Design the front cover of an enclosed printer, 831 mm wide at most. It frames a clear door and carries the controls.

Datum: centre line, floor, and the front edges of the frame's side walls.

- Six M4 lugs, 259 mm either side, 140, 300 and 570 mm up, their faces 4.5 mm in front.
- Door pane: 524 mm wide, from 101.5 mm up. Its outer face is 29 mm in front, bulges to 78 mm at 607 mm up, then slopes back to the roof. The chamber behind needs a 500 mm opening. Fingers must get behind the pane's foot.
- Side covers begin 52 mm in front at the foot, 32 mm in front at 70 mm up, 15 mm behind at 135 mm, 21 mm behind at 330 mm, level with the datum at 490 mm, 46 mm in front at 610 mm, 69 mm behind at 724 mm. The roof begins 88 mm behind.
- Touchscreen, 98 x 165 mm, right of the door at 692 mm up, leaning back 44° from upright.
- Button and USB socket, 19 mm each, low on the right.

400 a year; tooling money is short.

A cover about 760 mm high, at 400 a year and with little tooling money, suits vacuum forming. The sheet is ABS, with a 3.5 mm skin. A router then cuts the door opening, the seams and the holes.

Forming sets the shape. The jambs beside the door lean 2.5° so that the shell leaves its tool, and the pillars' edges are rounded by 7 to 10 mm so that the sheet does not thin out there.

Two pillars follow the door's profile, pulled in at the waist and forward at the shoulder, so pane and cover read as one surface. Between them a recessed flange runs beside and below the 500 mm opening; the pane overlaps it by 12 mm a side. The flange also takes the six lug screws.

A pocket in the sill lets a fingertip hook behind the pane. The screen's hole is 100 x 167 mm, 1 mm clear all round. Seams to the neighbours are 0.6 mm wide.

The model, in FreeCAD:

```python
"""Front shell: x from the centre line, z up from the floor; the front looks along -y, and the side walls' front edges lie at y = -280."""

import math
import FreeCAD as App
import Part
from FreeCAD import Vector

HALF_W, FRONT_Y, BACK_Y, HEIGHT = 415.5, -361, 362, 801
SKIN = 3.5
SKIRT_Z, SILL_Z, KNEE_Z, KINK_Z, SHOULDER_Z, BROW_Z = 14, 78, 134, 490, 612, 776
WAIST_Y, BROW_Y, ROOF_Y = -308, -204, -192
ROOF_RISE = (HEIGHT - BROW_Z) / (BACK_Y - BROW_Y)  # the roof rises to the rear
FACET = 0.4  # the pillars' outer facets gain so much width for each mm of depth
CORNER_R, RIM_R = 10, 7
ROOF_Z = 724
CHINE_Z = 39
JAMB_X, JAMB_DRAFT, OPENING_X, OPENING_Z, FLANGE_Y = 274, 2.5, 250, 115, -288
GRIP_X, GRIP_Y, GRIP_Z = 70, -291, 86  # a fingertip hooks 14 behind the pane
SEAM_LINE = [(-332, SKIRT_Z), (-313, CHINE_Z, 12), (-313, SILL_Z, 20), (-262, KNEE_Z, 60), (-256, 330, 900), (-280, KINK_Z, 200), (-328, SHOULDER_Z, 10), (-211, ROOF_Z, 12)]  # y, z
SEAM_X = 340
X = Vector(1, 0, 0)
Y = Vector(0, 1, 0)
Z = Vector(0, 0, 1)
SIDE_VIEW = App.Rotation(Vector(1, 1, 1), 120)  # x, y of a drawing become y, z
FRONT_VIEW = App.Rotation(X, 90)  # x, y of a drawing become x, z
SLOPE = math.degrees(math.atan2(BROW_Z - SHOULDER_Z, BROW_Y - FRONT_Y))
FOOT_SLOPE = math.degrees(math.atan2(KNEE_Z - SILL_Z, WAIST_Y - 3 - FRONT_Y))
PILLAR = App.Placement(Vector(JAMB_X, FRONT_Y, 0), App.Rotation(Z, JAMB_DRAFT))  # a pillar's own axes, from the foot of its jamb
SCREEN = PILLAR * App.Placement(Vector(60, 0, SHOULDER_Z), App.Rotation(X, SLOPE)) * App.Placement(Vector(0, 111, 0), App.Rotation())
DISPLAY = (98, 165)
KEYS = [PILLAR * App.Placement(Vector(x, 0, SILL_Z), App.Rotation(X, FOOT_SLOPE)) * App.Placement(Vector(0, 42, 0), App.Rotation())
        for x in (23, 76)]  # on/off button, USB port
KEY_HOLE = 19
FRONT_LUG_Z = (140, 300, 570)
LUG_X = 259
SIDES = (-1, 1)
CLEAR = {2.5: 2.9, 3: 3.4, 4: 4.5, 5: 5.5, 6: 6.6}


def placed(shape, placement):
    return shape.transformed(placement.toMatrix())


def span(x0, x1, y0, y1, z0, z1):
    return Part.makeBox(x1 - x0, y1 - y0, z1 - z0, Vector(x0, y0, z0))


def turn(before, corner, after):
    """The point of an (x, y) corner, or the three points of the arc at an (x, y, radius) corner."""
    p = Vector(corner[0], corner[1], 0)
    if len(corner) == 2:
        return [p]
    r = corner[2]
    a = (Vector(before[0], before[1], 0) - p).normalize()
    b = (Vector(after[0], after[1], 0) - p).normalize()
    half_angle = a.getAngle(b) / 2
    length = r / math.tan(half_angle)
    inward = (a + b).normalize()
    return [p + a * length, p + inward * (r / math.sin(half_angle) - r), p + b * length]


def turn_into_arc(corner, beyond, r, circle):
    """The three points of a fillet from the line corner-beyond to a hollow arc of the circle that starts at the corner."""
    along = (beyond - corner).normalize()
    out = along.cross(Z) * math.copysign(1, along.y)
    start = corner + out * r - circle.Center
    b = start.dot(along)
    s = -b - math.sqrt(b * b - start.dot(start) + (circle.Radius - r) ** 2)
    centre = circle.Center + start + along * s
    to_arc = (centre - circle.Center).normalize()
    return [centre - out * r, centre + (to_arc - out).normalize() * r, circle.Center + to_arc * circle.Radius]


def outline_face(turns, closing=None):
    """A face through the turns, closed by a line or by the given edge."""
    edges = []
    for a, b in zip(turns, turns[1:] + turns[:1]):
        if len(a) == 3:
            edges.append(Part.Arc(*a).toShape())
        edges.append(Part.LineSegment(a[-1], b[0]).toShape())
    if closing:
        edges[-1] = closing
    return Part.Face(Part.Wire(edges))


def rounded_outline(corners):
    """A face through (x, y) or (x, y, radius) corners."""
    return outline_face([turn(*c) for c in zip(corners[-1:] + corners[:-1], corners, corners[1:] + corners[:1])])


def rounded_rectangle(width, height, r):
    x, y = width / 2, height / 2
    return rounded_outline([(-x, -y, r), (x, -y, r), (x, y, r), (-x, y, r)])


def inset(face, by):
    return Part.Face(face.OuterWire.makeOffset2D(-by, 2)) if by else face


def across(face, half=500):
    """A side view (y, z) drawn out over the whole width."""
    return placed(face.extrude(Z * (2 * half)), App.Placement(Vector(-half, 0, 0), SIDE_VIEW))


def point_on(edge, fraction):
    return edge.valueAt(edge.FirstParameter + fraction * (edge.LastParameter - edge.FirstParameter))


def new_edges_of(solid, *sources):
    """The edges of a solid where the faces of two of its sources meet."""
    return [e for e in solid.Edges
            if all(s.Shells[0].distToShape(Part.Vertex(point_on(e, 0.43)))[0] < 1e-3 for s in sources)]


def profile_body(t, start=-100):
    """Sill, waist, shoulder and slope of the right pillar, t under the outer face; it stands square to the drafted jamb."""
    face = inset(rounded_outline([
        (-290, -20), (-357, 24, 25), (FRONT_Y, SILL_Z, 16), (WAIST_Y - 3, KNEE_Z, 30), (WAIST_Y, 330, 2000), (WAIST_Y - 4, KINK_Z, 120),
        (FRONT_Y, SHOULDER_Z, 16), (BROW_Y, BROW_Z, 20), (-160, BROW_Z + (-160 - BROW_Y) * ROOF_RISE), (-160, -20)]), t)
    return placed(face.extrude(Z * (200 - start)), PILLAR * App.Placement(Vector(start, -FRONT_Y, 0), SIDE_VIEW))


def facet_body(t):
    """The right pillar's outer facet: its corner line, drawn out backward and outward."""
    way = Vector(FACET, 1, 0).normalize()
    reach = lambda x, y: (x - FACET * y) * way.y
    knee, kink = (reach(378, WAIST_Y - 3), KNEE_Z), (reach(368, WAIST_Y - 4), KINK_Z)
    corners = [knee, (reach(394, FRONT_Y), SILL_Z, 20), (reach(380, -357), -40), (-300, -40), (-300, 900),
               (reach(386, -85), 900), (reach(395, FRONT_Y), SHOULDER_Z, 20), kink]
    sill, shoulder = Vector(*corners[1][:2], 0), Vector(*corners[-2][:2], 0)
    knee, kink = Vector(*knee, 0), Vector(*kink, 0)
    middle = Vector(reach(353, WAIST_Y), 325, 0)
    waist = Part.Circle(kink, middle, knee)
    knee_turn = turn_into_arc(knee, sill, 40, waist)[::-1]
    kink_turn = turn_into_arc(kink, shoulder, 150, waist)
    turns = [knee_turn] + [turn(*c) for c in zip(corners, corners[1:], corners[2:])] + [kink_turn]
    view = outline_face(turns, Part.Arc(kink_turn[-1], middle, knee_turn[0]).toShape())
    start = App.Placement(way * -500, App.Rotation(Z, -math.degrees(math.atan(FACET))) * FRONT_VIEW)
    return placed(inset(view, t).extrude(Z * -1300), start)


def front_body(t):
    """The right half of the front, solid behind a face that lies t under the outer one."""
    pillar = profile_body(t, t)
    jamb = min(pillar.Faces, key=lambda f: f.CenterOfMass.x)
    pillar = pillar.makeFillet(RIM_R - t, [e for e in jamb.Edges if point_on(e, 0.5).y < -165 and point_on(e, 0.5).z > -10])
    pillar = pillar.common(facet_body(t)).common(span(0, 500, -400, -175, 4, 904)).Solids[0]
    pillar = pillar.makeFillet(CORNER_R - t, new_edges_of(pillar, profile_body(t), facet_body(t)))

    wall = across(inset(rounded_outline([
        (-290, -20), (-357, 24, 25), (FRONT_Y, SILL_Z, 16), (-313, 99, 12), (FLANGE_Y, 101, 4), (FLANGE_Y, 604, 30),
        (ROOF_Y + 40, ROOF_Z + SKIN + 51), (ROOF_Y + 60, -20)]), t))
    sections = []
    for depth in (0, 70):
        by = t - depth * math.tan(math.radians(4))
        section = rounded_rectangle(2 * (GRIP_X + 3 + by), 2 * (32 + by), 16 + by).OuterWire
        sections.append(placed(section, App.Placement(Vector(0, GRIP_Y - 70 + t + depth, GRIP_Z + 28), FRONT_VIEW)))
    grip = Part.makeLoft(sections, True, True)
    grip = grip.makeFillet(8 + t, max(grip.Faces, key=lambda f: f.CenterOfMass.y).Edges)
    recess = wall.common(span(0, JAMB_X + RIM_R, -400, -175, 4, 900)).cut(grip).Solids[0]
    recess = recess.makeFillet(6 - t, new_edges_of(recess, wall, grip))

    beside = placed(span(-40, t, -40, 200, 60, 900), PILLAR)
    air = beside.cut(wall).Solids[0]
    to_pillar = PILLAR.inverse()
    air = air.makeFillet(3 + t, [e for e in new_edges_of(air, wall, beside) if abs(to_pillar.multVec(point_on(e, 0.5)).x - t) < 1e-4])
    blend = profile_body(RIM_R + t, -10).common(span(0, JAMB_X + RIM_R, -400, -175, 70, 900)).cut(air)
    return pillar.fuse(recess).fuse(blend).Solids[0]


def screen_hole():
    hole = rounded_rectangle(DISPLAY[0] + 2, DISPLAY[1] + 2, 3.5).extrude(Z * 12)
    return placed(hole, SCREEN * App.Placement(Z * -6, App.Rotation()))


def door_opening():
    return rounded_outline([(-OPENING_X, OPENING_Z, 10), (OPENING_X, OPENING_Z, 10), (OPENING_X, 850), (-OPENING_X, 850)])


def behind_seam():
    (y, z), (y1, z1, _) = SEAM_LINE[:2]
    return rounded_outline([(2 * y - y1, 2 * z - z1), *SEAM_LINE[1:], (0, ROOF_Z), (0, 2 * z - z1)])


half = front_body(0).common(span(0, HALF_W, -400, ROOF_Y, SKIRT_Z, 850)).cut(front_body(SKIN))
half = half.cut(placed(behind_seam().extrude(Z * 200), App.Placement(Vector(SEAM_X, 0, 0), SIDE_VIEW)))
shell = half.fuse(half.mirror(Vector(0, 0, 0), X))
shell = shell.cut(placed(door_opening().extrude(Z * 300), App.Placement(Vector(0, -100, 0), FRONT_VIEW)))
shell = shell.cut(screen_hole())
for key in KEYS:
    shell = shell.cut(placed(Part.makeCylinder(KEY_HOLE / 2, 12, Vector(0, 0, -6)), key))
for s in SIDES:
    for z in FRONT_LUG_Z:
        shell = shell.cut(Part.makeCylinder(CLEAR[4] / 2, 6, Vector(s * LUG_X, FLANGE_Y - 1, z), Y))

result = shell.removeSplitter()
Part.show(result)
```
